A sliding bar sets the thigh length of a leg brace, and your part holds it where it is set. Heights are above the knee axis.

The bar is 24.9 wide with a 5.5 mm slot along its middle. It lies in a channel in the knee housing's stem, which is 44 wide, and stands 0.2 mm out of it. Two M5 screws come through housing and slot at heights 110 and 126, and reach 5.8 mm beyond the bar's free face. They must find their threads in your part.

The brace's cuff lies 6.8 mm from the bar's face. On it two screw heads, 9.5 across, stand on the centre line at heights 94 and 140.

With the foot lifted, 30 N hang on the bar; allow ten times that for a stumble. The length is reset with a hex key now and then. Yearly need: 100.

The part is a threaded plate, so it is cut by laser from 6 mm 7075-T6 and tapped in a jig. Six millimetres leaves 0.8 to the cuff and gives each M5 screw its full 5.8 mm of thread; the strong alloy keeps those threads through repeated setting.

It is 29 mm long, from 103.5 to 132.5, which fits between the two screw heads with more than 2 mm to spare at each end. It is as wide as the stem, 44 mm, so it covers the channel. Because the bar stands 0.2 proud, the plate presses on the bar and not on the housing.

At 4 kN a screw and a friction of 0.15, one face alone holds 2 × 4 × 0.15 = 1.2 kN, against 300 N. The corners have a 3 mm radius, and the plate is tumbled and anodised, since it lies next to clothing.

The part in OpenSCAD (millimetres):

```openscad
// Thigh clamp.

$fn = 96;

clamp_screws = [[0, 110], [0, 126]];
clamp_size = [44, 29, 6];
corner_radius = 3;
screw_d = 5;  // M5 tapped holes
eps = 0.01;

module centred(w, h, r) {
    offset(r = r)
        square([w - 2 * r, h - 2 * r], center = true);
}

module thigh_clamp() {
    difference() {
        translate([0, (clamp_screws[0][1] + clamp_screws[1][1]) / 2, 0])
            linear_extrude(height = clamp_size[2])
                centred(clamp_size[0], clamp_size[1], corner_radius);

        for (at = clamp_screws)
            translate([at[0], at[1], -eps])
                cylinder(d = screw_d, h = clamp_size[2] + 2 * eps);
    }
}

thigh_clamp();
```
